A solenoid needs an iron path from the foot of its core, round the coil, to its armature. Sizes in mm from the coil axis; z 0 is the path's lower outside face.
- Coil and bobbin are 11.2 in diameter and fill z 1.5 to 21.
- Above them the bobbin has a 6.8 neck from z 21 to 22.5, under a wider head. The path must be slid on from the side.
- The core, knurled to 4.55, is pressed in on the axis at z 0 to 1.5 and must stay put.
- Two contacts leave toward +x at z 2.6 to 3.2; together they are 3.14 wide beyond x 7. They carry 24 V and need plastic round them. Their bobbin lug is 5.4 wide and ends at x 6.8.
- Flux is about 10 µWb.
- Room: 13.8 wide, x up to 11.
- Yearly need: 160,000.

The path has to wrap three sides of the coil and go on sideways, so it is a U folded from one strip. DC01 steel is soft, magnetises easily and suits a progressive die. Zinc plating protects it.

The strip is 1.5 mm thick and 11.2 mm wide, as wide as the coil. The inside bend radius is 1 mm. The legs stand 19.5 mm apart and just take the bobbin.

The upper leg is a fork with a 6.8 mm slot, open away from the back, so it slides over the neck under the bobbin's head. The lower leg has a 4.5 mm hole, which grips the 4.55 mm knurl.

A window 5.4 mm wide and 6 mm high lets the contacts out with more than 1 mm of plastic at each side. It leaves (11.2 - 5.4) x 1.5 = 8.7 mm² of steel. There 10 µWb makes about 1.15 T, still below saturation.

CAD program (build123d, mm):

```python
"""Yoke."""

from build123d import *

YOKE_T, YOKE_BACK, YOKE_BEND, YOKE_WINDOW, YOKE_WINDOW_H = 1.5, 7.8, 1, 5.4, 6
COIL_Z = 4
COIL_L = 16
COIL_D = 11.2
TUBE_D = 6.8
YOKE_L = COIL_Z + COIL_L + 1 + YOKE_T
YOKE_HOLE = 4.5
DOWN = (Align.CENTER, Align.CENTER, Align.MAX)


def rectangles(spans, radius=1.5):
    with BuildSketch() as sketch:
        for x0, x1, y0, y1 in spans:
            with Locations(((x0 + x1) / 2, (y0 + y1) / 2)):
                RectangleRounded(x1 - x0, y1 - y0, min(radius, 0.45 * (x1 - x0), 0.45 * (y1 - y0)))
    return sketch.sketch


def holes(places, d, depth, out=(0, 0, 1)):
    with Locations(*[Plane(place, z_dir=out) for place in places]):
        Cylinder(d / 2, depth, align=DOWN, mode=Mode.SUBTRACT)


with BuildPart() as yoke:
    with BuildSketch(Plane.XZ):
        add(rectangles([(-2 * COIL_D, YOKE_BACK + YOKE_T, 0, YOKE_L)], YOKE_BEND + YOKE_T))
        add(rectangles([(-3 * COIL_D, YOKE_BACK, YOKE_T, YOKE_L - YOKE_T)], YOKE_BEND), mode=Mode.SUBTRACT)
    extrude(amount=COIL_D / 2, both=True)
    split(bisect_by=Plane.YZ.offset(-COIL_D / 2))
    holes([(0, 0, YOKE_T)], YOKE_HOLE, YOKE_T)
    with BuildSketch(Plane.XY.offset(YOKE_L)), Locations((-COIL_D / 2, 0)):  # fork round the bobbin's neck
        SlotCenterToCenter(COIL_D, TUBE_D)
    extrude(amount=-YOKE_T, mode=Mode.SUBTRACT)
    with Locations((COIL_D / 2, 0, 0)):  # window for the contacts
        Box(YOKE_BACK, YOKE_WINDOW, YOKE_WINDOW_H, align=(Align.MIN, Align.CENTER, Align.MIN), mode=Mode.SUBTRACT)

result = yoke.part
```
